- Job: a cover strip on a drone's top plate, beside the battery opening. It spreads the pull of the screws that hold the plate to two walls below.
- Datum: frame centre, x forward, y to the left; the plate's top is flat.
- Screws: M5, button heads 9.5 mm across, at x = 25, 132 and 240 mm, on two lines, y = 271 and y = 331.
- Neighbours: a deck begins at x = 267; inside y = 261 it begins at x = 239. The frame's edge is at y = 340, and nothing should overhang it. The next strip lies behind x = 0.
- The same place occurs at all four quarters of the frame, mirrored.
- Load: only the screws' clamping force. Save weight where you can.
- Rain and sun. 160 a year.

A flat strip is enough, since only screw heads press on it. I cut it by laser from 2 mm 6061-T6. It measures 261 × 78 mm and leaves 1 mm to the deck on both sides.

The screw pattern isn't symmetrical along the strip. A flat part with plain through holes can be turned over, though, so one drawing serves all four quarters. That rules out countersinks, and the button heads don't need them.

The six holes are 5.8 mm, which gives the M5 screws some play to find threads in two separate walls. Between the two rows, three round-ended slots take out about 12 g: two of 34 × 24 mm and one of 46 × 20 mm. They keep clear of the metal under the screw heads.

The model, in build123d:

```python
"""Side strip, drawn about its own middle, which lies at x = 135.5, y = 301 from the frame's centre; z = 0 is the plate's top."""

from build123d import *

DECK_T = 2
SIDE_Y = 340
WALL_SCREW_IN = 9
INNER_Y = 262
SIDE_SCREWS_X = (-240, -132, -25, 25, 132, 240)
STRIP_X0, STRIP_X1 = 5, 266
STRIP_SLOTS = ((-75, 34, 24), (0, 46, 20), (75, 34, 24))  # place, length, width
CLEARANCE = {3: 3.4, 4: 4.5, 5: 5.5, 6: 6.6, 8: 9, 10: 11}


def pierce(points, diameter):
    with Locations(*points):
        Circle(diameter / 2, mode=Mode.SUBTRACT)


SIDE_HOLES = [(x, j * (SIDE_Y - WALL_SCREW_IN)) for j in (1, -1) for x in SIDE_SCREWS_X]
INNER_HOLES = [(x, j * (INNER_Y + WALL_SCREW_IN)) for j in (1, -1) for x in SIDE_SCREWS_X]
STRIP_AT = ((STRIP_X0 + STRIP_X1) / 2, (INNER_Y + SIDE_Y) / 2)

with BuildPart() as p:
    with BuildSketch():
        RectangleRounded(STRIP_X1 - STRIP_X0, SIDE_Y - INNER_Y, 2)
        pierce([(x - STRIP_AT[0], y - STRIP_AT[1]) for x, y in SIDE_HOLES + INNER_HOLES if x > 0 and y > 0], CLEARANCE[5] + 0.3)
        for x, length, width in STRIP_SLOTS:
            with Locations((x, 0)):
                SlotOverall(length, width, mode=Mode.SUBTRACT)
    extrude(amount=DECK_T)

result = p.part
```
